Between a shaft's shoulder and its taper roller bearing we need a part that does two jobs: pass the shaft's thrust to the bearing, and give a clutch spring somewhere to stand.

Measure from the bearing cone's back face. The journal is 20 mm and the shoulder only 21.94 mm across. The cone's face is flat from 21.2 to about 35 mm diameter. The spring is 36 mm outside, of 1.3 mm wire, and presses with 8 to 9 N. When the clutch is drawn back, its 32 mm hub comes within 2.75 mm of the cone's face and must not touch.

Thrust reaches 5,000 N in a stall, at the end of each run. Shaft, cone, spring and this part turn together, in grease. Yearly need: 16,000.

A flat washer does both jobs. Resting directly on the cone, the shoulder would meet it on a ring from 21.2 to 21.94 mm, 25 mm², at 200 MPa. With a washer bored 20.2 mm the shoulder bears on 58 mm², at 87 MPa, and the washer spreads the push over the cone's face.

The outside is 38 mm, so the 36 mm spring stands wholly on it, 1 mm inside the edge. The rim overhangs the cone by about 1.5 mm, which is nothing under 9 N. At 1.5 mm thick it leaves 1.25 mm to the clutch's hub when that is drawn back.

I blank it from hard spring strip in a compound die that cuts bore and rim in one stroke. The rolled faces serve as they are, and tumbling takes off the burr.

The part in FreeCAD (millimetres):

```python
"""Spring seat."""

import FreeCAD as App
import Part
from FreeCAD import Vector

T30204 = (20, 47, 15.25, 14, 12, 6.3, 13)
SEAT_WASHER_D, SEAT_WASHER_T = 38, 1.5


seat = Part.makeCylinder(SEAT_WASHER_D / 2, SEAT_WASHER_T)
bore = Part.makeCylinder((T30204[0] + 0.2) / 2, SEAT_WASHER_T + 2, Vector(0, 0, -1))

result = seat.cut(bore)
Part.show(result)
```
